In one model of this kit the piece is half of a dinosaur's lower jaw; in the robot it is the left half of a collar. Design it for the robot's mounting. Origin on the mounting peg's axis: x backward along the jaw, y up, z outward from the robot's middle.

The neck offers a split 3.4 mm peg that ends at z = 24.4. Its two barbs, each 0.38 mm high, catch at z = 22.65 and need open space round them. A 2 mm key pin at (−4.7, 1.6) ends at z = 22.4. One barb points at it and the other directly away from it; each is 1.2 mm wide. The neck's arm has its outer face at z = 19.8 beside the key pin, and stands clear of the split peg: it leaves 3.8 mm free round the peg's axis, down to z = 15.5.

The collar should run forward past the chin, about 24 mm ahead of the peg, and close in toward the middle there. It goes on with a thumb and comes off below 20 N. 200,000 a year.

Both pins point along z, so the mould opens along z and needs no slides. ABS gives a tough shell with walls of about 1.2 to 1.3 mm.

The main bore is 3.45 mm. A 6.4 mm hub extends it inward to z = 17.4, so the jaw bears on 5.2 mm of peg and not just on its own wall. At z = 22.6 the bore opens to 5 mm: the front barb catches on that step, and the peg ends flush with the outer face at 24.4. The 2.05 mm key hole, 5 mm from the peg, stops the jaw from turning. A tapering slot, cut right through, opens the bore toward the rear; the rear barb stands in it and doesn't catch.

The jaw reaches 28 mm forward as a low bar. Seen from above it curves inward, to 6.9 mm from the middle at its tip, so it closes round the chin. The inner side is cut away to lie against the neck's arm at z = 19.8. Outer edges are rounded by 0.6 mm.

CAD program (build123d, mm):

```python
"""Left jaw."""

from math import atan2, cos, radians, sin, tan
from build123d import *

WALL = 1.3
SOCKET_WALL = 1.15
DRAFT = 1.0
LEAD = 0.3  # lead-in on pegs, shafts and bores
SNUG = 0.05
FAR = 40  # reach of cuts that go right through
CENTRE = (0, 0)
HEAD_TILT = 8
JAW_TILT = 27


def polar(radius, angle, centre=(0, 0)):
    return centre[0] + radius * cos(radians(angle)), centre[1] + radius * sin(radians(angle))


JAW_PEG_D = 3.4
JAW_CATCH = 22.6
JAW_ROOM = 5
JAW_BOSS = 7.2
JAW_HUB, JAW_HUB_IN = 6.4, 17.4
KEY_R, KEY_D, KEY_END = 5, 2, 22.4  # the second pin that keeps a jaw from turning
JAW = {"right": [(-29.5, -4.1, 0.5), (-19, -5, 20), (2, -5.2, 3), (5.8, -1.5, 3), (5, 7.2, 2), (3, 9.2, 1.5), (-5, 9.8, 2), (-9.4, 0.9, 0.4), (-10.6, 1.6, 0.5), (-29.5, 1.6, 0.5)],
       "left": [(-29.5, -4.1, 0.5), (-19, -5, 20), (0, -5.2, 3), (3.6, -3.6, 1.5), (4.6, 7, 2), (2.6, 9, 1.5), (-4.6, 9, 2), (-9.4, 0.9, 0.4), (-10.6, 1.6, 0.5), (-29.5, 1.6, 0.5)]}
JAW_TIP, JAW_IN, JAW_OUT, JAW_EDGE, JAW_DRAFT = 6.9, 19.8, 24.4, 0.6, 0.7
JAW_PLAN = [(-29, 0, 0), (20, 0, 0), (20, JAW_OUT, 0), (-13, JAW_OUT, 24), (-25.6, 21, 2.5), (-28, 12, 30)]
JAW_RIM = [(-34, JAW_TIP), (-21, JAW_TIP), (-20.2, 16.4), (-16, 18), (-9.4, JAW_IN), (6.2, JAW_IN), (7, 21.6), (20, 21.6)]
TAB, TAB_AT, TAB_BORE = [(3, -0.4, 0), (13.6, 0.6, 2.2), (13.4, 5.6, 2.2), (3, 6, 0)], (10.9, 3), 2.4
FORK_MOUTH = (2.6, 2, 7)
CUT, KEEP = Mode.SUBTRACT, Mode.INTERSECT


def rise(length, angle=DRAFT):
    return abs(length) * tan(radians(angle))


def under(line, depth=60):
    """All that lies under a line of points, as an outline."""
    return [*((x, y, 0) for x, y in line), (line[-1][0], line[-1][1] - depth, 0), (line[0][0], line[-1][1] - depth, 0)]


def fork_mouth(width, throat, end):
    """A slot along x from the origin, which opens to twice its width beyond the throat."""
    half = [(0, width / 2, 0), (throat, width / 2, 0), (end, width, 0)]
    return half + [(x, -y, 0) for x, y, _ in half[::-1]]


def outline(points, plane=Plane.XY, z=0, inset=0):
    """A sketch of straight sides and round corners, moved in by inset."""
    corners = [Vector(p[0], p[1]) for p in points]
    sense = 1 if sum(a.cross(b).Z for a, b in zip(corners, corners[1:] + corners[:1])) > 0 else -1
    bends = []
    for k, corner in enumerate(corners):
        come, go = (corner - corners[k - 1]).normalized(), (corners[(k + 1) % len(corners)] - corner).normalized()
        turn = atan2(come.cross(go).Z, come.dot(go))
        inward = Vector(-come.Y - go.Y, come.X + go.X).normalized() * sense
        radius = points[k][2] and max(points[k][2] - (inset if turn * sense > 0 else -inset), 0.15)
        bends.append((corner + inward * inset / cos(turn / 2), radius * tan(abs(turn) / 2), come, go, abs(turn)))
    marks = []
    for k, (corner, reach, come, go, turn) in enumerate(bends):
        reach *= min(1, *(0.98 * (corner - other).length / (reach + far + 1e-9) for other, far, *_ in (bends[k - 1], bends[(k + 1) % len(bends)])))
        marks.append((corner - come * reach, corner + (go - come).normalized() * reach * tan(turn / 4), corner + go * reach))
    with BuildSketch(plane.offset(z)) as sketch:
        with BuildLine():
            for k, (start, middle, end) in enumerate(marks):
                Line(marks[k - 1][2], start)
                if points[k][2]:
                    ThreePointArc(start, middle, end)
        make_face()
    return sketch.sketch


def prism(points, z0, z1, plane=Plane.XY, inset=0, mode=Mode.ADD):
    extrude(outline(points, plane, z0, inset), z1 - z0, dir=plane.z_dir, mode=mode)


def stack(points, levels, plane=Plane.XY, mode=Mode.ADD):
    """An outline lofted through levels of (z, inset)."""
    loft([outline(points, plane, z, inset) for z, inset in levels], ruled=True, mode=mode)


def drafted(points, z0, z1, plane=Plane.XY, inset=0, draft=DRAFT, mode=Mode.ADD):
    """An outline drawn from z0 to z1, narrowing by the draft."""
    stack(points, [(z0, inset), (z1, inset + rise(z1 - z0, draft))], plane, mode)


def upright_plane(plane, at=(0, 0)):
    """The plane through at that holds that plane's x and its normal."""
    return Plane(plane.from_local_coords((*at, 0)), x_dir=plane.x_dir, z_dir=-plane.y_dir)


def turned(profile, at=(0, 0), plane=Plane.XY, mode=Mode.ADD):
    """A profile of (radius, z) revolved about the plane's normal through at."""
    side, ends = upright_plane(plane, at), [(0, profile[0][1]), *profile, (0, profile[-1][1])]
    revolve(outline([(r, z, 0) for r, z in ends], side), Axis(side.origin, plane.z_dir), mode=mode)


def boss(at, d, root, tip, plane=Plane.XY, draft=DRAFT, mode=Mode.ADD):
    """A round boss, d across at its tip."""
    turned([(d / 2 + rise(tip - root, draft), root), (d / 2, tip)], at, plane, mode)


def bore(at, d, mouth, end, plane=Plane.XY, lead=LEAD, draft=0):
    """A round hole with a lead-in at its mouth."""
    step, r = lead if end > mouth else -lead, d / 2 + rise(end - mouth, draft)
    turned([(r + lead, mouth), (r, mouth + step), (d / 2, end)] if lead else [(r, mouth), (d / 2, end)], at, plane, CUT)


def creases(faces, chosen):
    """The edges where faces whose normal is chosen meet the others, but for the underside's."""
    picked = [e for f in faces if chosen(f.normal_at()) for e in f.edges()]
    floor = min(f.bounding_box().min.Z for f in faces)
    return [e for e in picked if picked.count(e) == 1 and e.bounding_box().max.Z > floor + 0.1]


def jaw_body(hand, wall=0.0):
    """A jaw before its inner side is cut away, or the room that lies a wall inside it."""
    with BuildPart() as jaw:
        drafted(JAW[hand], JAW_TIP - 1 - wall, JAW_OUT + 1, inset=wall * 0.9 - 0.2, draft=JAW_DRAFT)
        prism(JAW_PLAN, -FAR, FAR, Plane.XZ, wall, KEEP)
        if not wall:
            fillet(creases(jaw.faces(), lambda n: abs(n.Y) < 0.001 and n.Z > 0.02), JAW_EDGE)
    return jaw.part


hand = "left"

key = polar(KEY_R, 180 + HEAD_TILT - JAW_TILT)
with BuildPart() as piece:
    add(jaw_body(hand))
    if hand == "right":
        drafted(TAB, JAW_IN, JAW_OUT - 0.3)
        bore(TAB_AT, TAB_BORE, JAW_OUT, JAW_IN, lead=0)
    add(jaw_body(hand, WALL), mode=CUT)
    boss(CENTRE, JAW_BOSS, JAW_OUT - 1, JAW_IN)
    boss(key, KEY_D + 2 * SOCKET_WALL, JAW_OUT - 1, JAW_IN)
    prism(under(JAW_RIM), -FAR, FAR, Plane.XZ, mode=CUT)
    boss(CENTRE, JAW_HUB, JAW_IN, JAW_HUB_IN)
    if hand == "left":
        prism(fork_mouth(*FORK_MOUTH), JAW_HUB_IN, JAW_OUT + 1, mode=CUT)
    bore(CENTRE, JAW_PEG_D + SNUG, JAW_HUB_IN, JAW_CATCH)
    bore(CENTRE, JAW_ROOM, JAW_OUT + 1, JAW_CATCH, lead=0, draft=DRAFT)
    bore(key, KEY_D + SNUG, JAW_IN, KEY_END + LEAD)

result = piece.part
```
